Cabinet air between -20 and 55 °C must not shift the trip point of an overload relay. The heated strips move a pushing nose by 0.032 mm per K, even when only the air warms. This unheated part takes the nose's push and must retreat by nearly as much.

Datum: the underside of the release lever's plastic head, which holds the part's upper end, and the cover's inner face.
- The head is 3.3 mm high and lies 3.3 to 9.6 mm behind the cover.
- The nose presses 26.8 mm below the head, 7.9 to 9.9 mm behind the cover, with about 1.5 N. It drops 1.4 mm when its lever leans.
- A fixed stop meets the part's face from 1 mm above the datum upward, 3.3 to 4.8 mm behind the cover.
- Free depth is 2.8 to 10.1 mm behind the cover.
- A live 2 mm pin passes in front. Its axis is 4.3 mm behind the cover at 37.9 mm below the head, and leans 30° forward as it rises. Keep well clear of it.

One per relay, 200,000 a year.

Only a second bimetal follows the air as the heated strips do, so I blank this one from bonded strip that bends 20.8e-6 per K.

- **Thickness:** at 0.6 mm it retreats 20.8e-6 x 26.8² / 0.6 = 0.025 mm per K, or 78% of the nose's movement. A 0.5 mm strip would reach 93%, but would yield (0.6 / 0.5)³ = 1.7 times as far under the push.
- **Width:** 6.8 mm, which also puts metal in front of the fixed stop. The root sees 1.5 x 26.8 / 0.41 = 98 MPa.
- **Length:** 34 mm. The tip is 4.8 mm below the nose, which therefore stays on the strip when its lever leans.
- **Taper:** over the last 7 mm the front edge runs back by 4 mm. That leaves about 4.5 mm of air to the live pin; a square corner would leave 1 mm.
- **Root:** 2.4 mm lies in the head, which is moulded round it. Plastic flows through a 2.9 x 1 mm slot and keys the strip in place.
- **Side:** the high-expansion layer must face the nose. The other way round, the strip would advance by 0.025 mm per K instead of retreating. The tapered outline fits the head's mould only one way round, but strip fed upside down into the die gives the same outline with its layers swapped. So I order strip with its high-expansion layer marked, and have it blanked with the mark on the -X face, toward the nose. The program draws the bonded layers as one, so its heading names this face. One blank from each coil is held by its top 2.4 mm and warmed by 50 K: the tip must swing 20.8e-6 x 31.6² / 0.6 x 50 = 1.7 mm, away from the marked side.

The part in CadQuery (millimetres):

```python
"""Compensator, with Z up and Y toward the back.

X = 0 and Z = 0 are the release lever's pivot, and Y = 0 is the cover's outer face.
The brief's datum lies at Z = 17.3 (underside of the head) and Y = 1.5 (cover's inner face).
The nose presses on the -X face, which must be the high-expansion layer; the bonded layers are drawn as one.
"""

import cadquery as cq

LEVER_AT = (-7, 72)
COMP_X, COMP_T, COMP_Y, COMP_TIP, COMP_ROOT, COMP_TOP = 2.4, 0.6, (4.5, 11.3), 57.7, 89.3, 91.7
HEAD_Y = (4.8, 11.1)

COMP_OUTLINE = [(COMP_Y[0] + 4, COMP_TIP), (COMP_Y[1], COMP_TIP), (COMP_Y[1], COMP_TOP),
                (COMP_Y[0], COMP_TOP), (COMP_Y[0], COMP_TIP + 7)]  # tapered away from the middle pole's pin
COMP_KEY = ((HEAD_Y[1] - 3.2, COMP_ROOT + 1), (HEAD_Y[1] - 1.3, COMP_ROOT + 1), 1)

x = COMP_X - LEVER_AT[0]
plane = cq.Workplane("YZ", origin=(x, 0, -LEVER_AT[1]))

a, b, width = COMP_KEY
key = (
    plane.center((a[0] + b[0]) / 2, a[1])
    .slot2D(b[0] - a[0] + width, width)
    .extrude(COMP_T, both=True)
)

strip = (
    plane.polyline(COMP_OUTLINE).close()
    .extrude(COMP_T / 2, both=True)
    .edges("|X").fillet(0.4)
    .cut(key)
)

result = strip
```
